A wrap spring brake sits between a motor and a worm. Your part rides on the motor's shaft: it must first loosen the spring, then turn the worm, in either direction.

Lengths are from the motor's face.
- Shaft: 3.17 mm, up to 10.5 mm long, with a flat 1.2 mm from the axis. The motor's boss ends at 3.5 mm.
- Worm: a finger 3 mm wide, 2.7 to 4 mm from the axis, from 4.3 to 11 mm, where the worm's head begins.
- Spring: 0.5 mm wire, coils 11 mm inside, from 4.7 to 10.1 mm, in a 12 mm drum, whose lip stops them at 10.3 mm on the worm's side. A straight tang stands 12 degrees off each side of the finger and ends 2.9 mm short of the axis, measured along the tang. The coils must not creep toward the motor.
- Leave 10 degrees of play between your part and each tang.

Torque is 55 mN m, reversing, in grease. 4,000 a year.

The part is a small hub with a window round the finger and both tangs. When the hub turns, a window wall meets a tang, pushes it onto the finger and drives the worm through it.

Wall, tang and finger should meet flat. Three slots, each 4 mm wide (finger plus two wires), are milled at -22, 0 and +22 degrees. After 22 degrees, the 12 and 10 asked for, a wall lies parallel to the finger with the wire between them. The slots' floor is 2.4 mm from the axis, clear of the tangs at 2.9, and leaves 0.8 mm of wall over the bore.

The hub is 8.5 mm across, inside the coils. A flange of 11.6 mm, ending at 4.5 mm, keeps the coils from creeping toward the motor.

An M3 set screw opposite the window bears on the shaft's flat. Thin walls and reversing knocks call for 42CrMo4, turned and reamed.

The part in build123d (millimetres):

```python
"""Brake driver. Three slots make its window; either wall presses a tang's straight flat against the worm's finger."""

from build123d import *

MOTOR_SHAFT_L = 10.5
LEAD_IN = 0.3
SPRING_WIRE = 0.5
TANG_PLAY, DRIVER_PLAY = 12, 10  # degrees a side: finger to tang, so that the spring can let go; tang to driver, so that it can lock
FINGER_W = 3
DRIVER_D = 8.5
DRIVER_AT = 4
DRIVER_BORE = 3.2
DRIVER_FLOOR = 2.4
DRIVER_FLANGE = (11.6, 4.5)  # diameter, to; between it and the drum's lip the spring keeps both tangs on the driver
DRIVER_SLOT = FINGER_W + 2 * SPRING_WIRE
SLOT_TURN = TANG_PLAY + DRIVER_PLAY
SET_SCREW_AT = (DRIVER_AT + MOTOR_SHAFT_L) / 2


def shaft_outline(start, steps):
    """(radius, z) along a turned shaft, with a lead-in at both ends."""
    points, z = [], start
    for d, end in steps:
        points += [(d / 2, z), (d / 2, end)]
        z = end
    first, last = points[0][0], points[-1][0]
    return [(first - LEAD_IN, start), (first, start + LEAD_IN), *points[1:-1], (last, z - LEAD_IN), (last - LEAD_IN, z)]


def half_section(points):
    """What lies between an outline of (radius, z) and the axis."""
    with BuildSketch(Plane.XZ, mode=Mode.PRIVATE) as section:
        Polygon((0, points[0][1]), *points, (0, points[-1][1]), align=None)
    return section.sketch


with BuildPart() as driver:
    revolve(half_section(shaft_outline(DRIVER_AT, [DRIVER_FLANGE, (DRIVER_D, MOTOR_SHAFT_L)])), Axis.Z)
    Hole(DRIVER_BORE / 2)
    with PolarLocations(DRIVER_FLOOR, 3, -SLOT_TURN, 2 * SLOT_TURN, endpoint=True):
        Box(DRIVER_D, DRIVER_SLOT, MOTOR_SHAFT_L, align=(Align.MIN, Align.CENTER, Align.MIN), mode=Mode.SUBTRACT)
    with BuildSketch(Plane.YZ), Locations((0, SET_SCREW_AT)):
        Circle(1.5)
    extrude(amount=-DRIVER_D, mode=Mode.SUBTRACT)

result = driver.part
```
